The moving block of a welding slide carries 15 kg and takes 300 N of thrust at its top, which the customer drills and which must offer 110 x 110 mm. From the screw's axis, two 16 mm shafts lie at y ±42.5, level with it. Each runs in two ball bushes, 28 mm outside and 37 mm long, bedded in retaining compound, with a spacer tube between the two. The 16 mm screw drives a nut on the +x face: body 28 g6 x 30 mm, flange 48 mm wide, 40 mm high and 10 mm thick, four M5 x 20 bolts at 45 degrees on a 38 mm circle, with heads 5 mm high. The base lies 22 mm below the axis, and 28 mm is free above. End plates stand 270 mm apart, with an 11.5 mm bearing housing on the one facing the nut. Stroke is 110 mm, plus 3 mm spare at each end. The block may weigh 1.8 kg; 100 a year.

Length comes from the stroke: 270 - 116 - 11.5 - 15 = 127.5 mm is free, so the block is 127 mm long. Using all of it sets the bushes far apart, which lowers their load when thrust at the top tips the block.

A height of 41 mm covers the nut's 40 mm flange, leaves 1.5 mm over the base, and keeps 6.5 mm of metal above the 28 mm bores. Milled from aluminium 6061-T6 plate, the block weighs about 1.2 kg; steel would be nearly three times that.

The bush bores run straight through. They and the nut's seat, 28 mm by 31 mm deep, are finished in one set-up with the nut's face, so nut and bushes run parallel. Circlip grooves, 29.4 x 1.3 mm, lie 2.1 mm inside each mouth and keep the bushes from coming out; the spacers, 127 - 2 x (2.1 + 1.3 + 37) = 46.2 mm long, keep them apart. An 18 mm hole passes the screw. The top carries only four shallow lines for the customer's holes, and the block is anodised with its bores masked.

A blank top does not show the customer where to drill. The bushes lie 6.5 mm under it, and the nut's bolt holes only 20.5 - 13.4 - 2.5 = 4.6 mm. A hole 4 mm deep would clear them all, but less its 1.5 mm drill point it gives an M6 screw only 2.5 mm of thread, too little to hold the load. So four lines, 110 mm long, 0.5 mm wide and 0.2 mm deep, are milled into the top, where they also guide the centre punch. Beside each, "M6" and the greatest depth are lasered after anodising, and the manual repeats them. The depths include the drill point: 15 mm at y ±21 mm, where the block is solid between nut and bushes, and 9 mm at y ±55 mm, where the bores curve away. There a hole's inner edge lies 55 - 3 - 42.5 = 9.5 mm beside the shaft's axis, and even over the circlip grooves 20.5 - √(14.7² - 9.5²) = 9.3 mm of metal is left. The outer lines give the customer the full 110 mm of width, and less the drill point their holes have 9 - 1.5 = 7.5 mm for the thread.

The model, in CadQuery:

```python
"""Carriage. Centred on the screw's axis. The nut seats on the +x face."""

import math
import cadquery as cq

SHAFT_SPAN = 85
EDGE = 0.3  # broken edges
LEAD_IN = 0.5  # chamfer at bores and shaft ends
M5 = 5
M5_CORE = 4.2
SCREW_CLEAR = 18  # the ball screw's way through plates and carriage
CARRIAGE_L, CARRIAGE_W, CARRIAGE_H = 127, 127, 41
CARRIAGE_CHAMFER = 0.8  # along its four long edges
# Lines in the top for the customer's M6 holes: 15 deep at most on the inner two, 9 on the outer, drill point included.
# These depths are lasered beside the lines after anodising
TOP_LINES_Y = (-55, -21, 21, 55)
TOP_LINE_L, TOP_LINE_W, TOP_LINE_DEPTH = 110, 0.5, 0.2
NUT_SEAT_DEPTH = 31
NUT_TAP_DEPTH = 15
NUT_DRILL_DEPTH = 18
BUSH_D = 28
GROOVE_D, GROOVE_W, GROOVE_LIP = 29.4, 1.3, 2.1
NUT_D = 28
NUT_BOLT_CIRCLE = 38
NUT_BOLT_ANGLES = (45, 135, 225, 315)


def pair(span):
    return (-span / 2, span / 2)


def polar(r, angle):
    return (r * math.cos(math.radians(angle)), r * math.sin(math.radians(angle)))


NUT_BOLT_HOLES = [polar(NUT_BOLT_CIRCLE / 2, a) for a in NUT_BOLT_ANGLES]

end = CARRIAGE_L / 2

# Bush bore with its broken edges and ring grooves, as (x, radius) from the -x end to the middle
half_bore = [
    (-end, 0),
    (-end, BUSH_D / 2 + EDGE),
    (-end + EDGE, BUSH_D / 2),
    (-end + GROOVE_LIP, BUSH_D / 2),
    (-end + GROOVE_LIP, GROOVE_D / 2),
    (-end + GROOVE_LIP + GROOVE_W, GROOVE_D / 2),
    (-end + GROOVE_LIP + GROOVE_W, BUSH_D / 2),
]
bush_bore = (
    cq.Workplane("XY")
    .polyline(half_bore + [(-x, r) for x, r in reversed(half_bore)])
    .close()
    .revolve(360, (0, 0, 0), (1, 0, 0))
)

carriage = (
    cq.Workplane("XY")
    .box(CARRIAGE_L, CARRIAGE_W, CARRIAGE_H)
    .edges("|X")
    .chamfer(CARRIAGE_CHAMFER)
    .faces("<X or >X")
    .edges()
    .chamfer(EDGE)
)
for y in pair(SHAFT_SPAN):
    carriage = carriage.cut(bush_bore.translate((0, y, 0)))

carriage = (
    carriage.faces("<X")
    .workplane(origin=(0, 0, 0))
    .cskHole(SCREW_CLEAR, SCREW_CLEAR + 2 * LEAD_IN, 90)
    .faces(">X")
    .workplane(origin=(0, 0, 0))
    .cskHole(NUT_D, NUT_D + 2 * LEAD_IN, 90, depth=NUT_SEAT_DEPTH)
    .faces(">X")
    .workplane(origin=(0, 0, 0))
    .pushPoints(NUT_BOLT_HOLES)
    .cskHole(M5, M5 + 2 * EDGE, 90, depth=NUT_TAP_DEPTH)  # tapped M5
    .faces(">X")
    .workplane(origin=(0, 0, 0))
    .pushPoints(NUT_BOLT_HOLES)
    .hole(M5_CORE, NUT_DRILL_DEPTH)
    .faces(">Z")
    .workplane(origin=(0, 0, 0))
    .pushPoints([(0, y) for y in TOP_LINES_Y])
    .rect(TOP_LINE_L, TOP_LINE_W)
    .cutBlind(-TOP_LINE_DEPTH)
)

result = carriage
```
